This part ties a brake's friction plate and an encoder's magnet ring to a hollow motor shaft. Zero is the rear bearing's nominal back face; plus is rearward.

- Shaft: 49.99 outside, 34 bore, ending at 9.5, with six M2.5 threads on 40 and a 3 mm pin at 30°, 5 high. The part must also clamp the bearing's inner ring, 54.5 outside, through a shim of 0.4 to 1.2 that makes up for narrower bearings and so sets the brake's gap of 0.2.
- Fixed brake body: 60 bore.
- Friction plate: its flat spring, 57.1 bore and 79 outside, ends at 11.7. Three M2.5 × 4 screws on 70, from 0°; between them, 4 mm rivets stand 1 mm out.
- Magnet ring: 48 bore, 57 outside, 16 to 18.5, bonded.
- Fixed encoder reader behind it: 48 bore, its sensor at 18.9.
- Fixed wall at 16, with a 58.5 hole.
- A 27 tube passes through.

6 N m, 1,694 rpm. 500 a year.

Only 4.3 mm lie between the flat spring and the fixed wall. The disc can be 3.5 thick, with 0.8 of air, and it must stay flat for a brake gap of 0.2. Steel is three times as stiff as aluminium, so I turn it from low-carbon C10C and zinc plate it. Bore, hub end and spring face come from one chucking.

The hub is 57 outside, which passes the brake's bore and centres the spring. Its front narrows to 54, so that it presses the inner ring alone. It starts 0.5 behind the bearing with a nominal shim.

An inner web, 2.5 thick, carries the shaft's screws. It stands 0.5 off the shaft's end, so tightening clamps the bearing. The recess behind it is 45 across, just enough for the screw heads.

The spring's screws bite in the disc's full 3.5 mm. Holes of 5 between them clear the rivets. At the rear, a 47.96 seat with a shoulder at 16 places the magnet ring.

The model, in FreeCAD:

```python
"""Brake disc. Carries the brake's armature and the encoder's ring.

The solid's z = 0 is the hub's front end, 0.5 behind the bearing's back face; plus is rearward.
Names that end in _Z are stations in the whole joint, where the bearing's back face is at 111.
"""

import FreeCAD as App
import Part
from FreeCAD import Vector
import math

M2_5_D, M2_5_CLEAR = 2.5, 2.9
PILOT_PLAY = 0.04  # H7/g6, off the spigot
CLOSE_PLAY = 0.01  # H6/h5, the bore over 50; the shaft is as much under
LEAD_IN, EDGE = 0.5, 0.3
SHIM_T = 0.5  # nominal; the shim is chosen at assembly, in steps of 0.02
FLOAT = 0.5  # between the shaft's end and the web, with a nominal shim
MAIN_BORE, MAIN_WIDTH = 50, 7
REAR_PAIR_Z = 97
REAR_PAIR_END_Z = REAR_PAIR_Z + 2 * MAIN_WIDTH
SHOULDER_D = 54
HEAD_ROOM_D = 5
DOWEL_SLIP = 3.1
SHAFT_END_Z = 120.5
SHAFT_BORE = 34
SHAFT_CIRCLE = 40
SHAFT_SCREWS = (SHAFT_CIRCLE, 6, 0)
SHAFT_DOWEL = (SHAFT_CIRCLE, 1, 30)
BRAKE_Z = 106
BRAKE_T = 11.5
BRAKE_GAP = 0.2
ARMATURE_T = 5
ARMATURE_CIRCLE = 70
ARMATURE_SCREWS = (ARMATURE_CIRCLE, 3, 0)
RIVETS = (ARMATURE_CIRCLE, 3, 60)
ARMATURE_Z = BRAKE_Z + BRAKE_T + BRAKE_GAP
DISC_D, DISC_HUB_D, DISC_T, DISC_Z = 79, 57, 3.5, ARMATURE_Z + ARMATURE_T
DISC_HUB_Z = REAR_PAIR_END_Z + SHIM_T  # the shim sets the brake's gap
DISC_WEB_Z, DISC_WEB_T, DISC_MOUTH_D = SHAFT_END_Z + FLOAT, 2.5, 45
SHELL_WALL_Z = 127
SHELL_END_Z = 130.5
RING_BORE = 48
RING_Z = SHELL_WALL_Z
READER_Z = SHELL_END_Z - 1
DISC_SECTION = [
    (MAIN_BORE + CLOSE_PLAY, DISC_HUB_Z, LEAD_IN), (SHOULDER_D, DISC_HUB_Z), (DISC_HUB_D, DISC_HUB_Z + 1.5), (DISC_HUB_D, DISC_Z),
    (DISC_D, DISC_Z, EDGE), (DISC_D, DISC_Z + DISC_T, EDGE), (RING_BORE + 4, DISC_Z + DISC_T), (RING_BORE + 4, RING_Z),
    (RING_BORE - PILOT_PLAY, RING_Z), (RING_BORE - PILOT_PLAY, READER_Z, EDGE), (DISC_MOUTH_D, READER_Z, EDGE),
    (DISC_MOUTH_D, DISC_WEB_Z + DISC_WEB_T), (SHAFT_BORE, DISC_WEB_Z + DISC_WEB_T, EDGE), (SHAFT_BORE, DISC_WEB_Z, EDGE),
    (MAIN_BORE + CLOSE_PLAY, DISC_WEB_Z)]


def corners(section):
    """A half section as (radius, 0, z from its front face), with its chamfers drawn."""
    front = min(point[1] for point in section)
    plain = [Vector(point[0] / 2, 0, point[1] - front) for point in section]
    points = []
    for k, here in enumerate(plain):
        if len(section[k]) == 2:
            points.append(here)
        else:
            points += [here + (other - here).normalize() * section[k][2] for other in (plain[k - 1], plain[(k + 1) % len(plain)])]
    return points


def half_section(section):
    points = corners(section)
    return Part.Face(Part.makePolygon(points + points[:1]))


def around(pattern, z):
    circle, count, start = pattern
    angles = [math.radians(start + k * 360 / count) for k in range(count)]
    return [Vector(circle / 2 * math.cos(a), circle / 2 * math.sin(a), z) for a in angles]


def drill(pattern, d, z, depth):
    return [Part.makeCylinder(d / 2, depth, point) for point in around(pattern, z)]


face, web = DISC_Z - DISC_HUB_Z, DISC_WEB_Z - DISC_HUB_Z
disc = half_section(DISC_SECTION).revolve(Vector(0, 0, 0), Vector(0, 0, 1), 360)
holes = drill(ARMATURE_SCREWS, M2_5_D, face, DISC_T)
holes += drill(RIVETS, HEAD_ROOM_D, face, DISC_T)
holes += drill(SHAFT_SCREWS, M2_5_CLEAR, web, DISC_WEB_T)
holes += drill(SHAFT_DOWEL, DOWEL_SLIP, web, DISC_WEB_T)

result = disc.cut(holes)
Part.show(result)
```
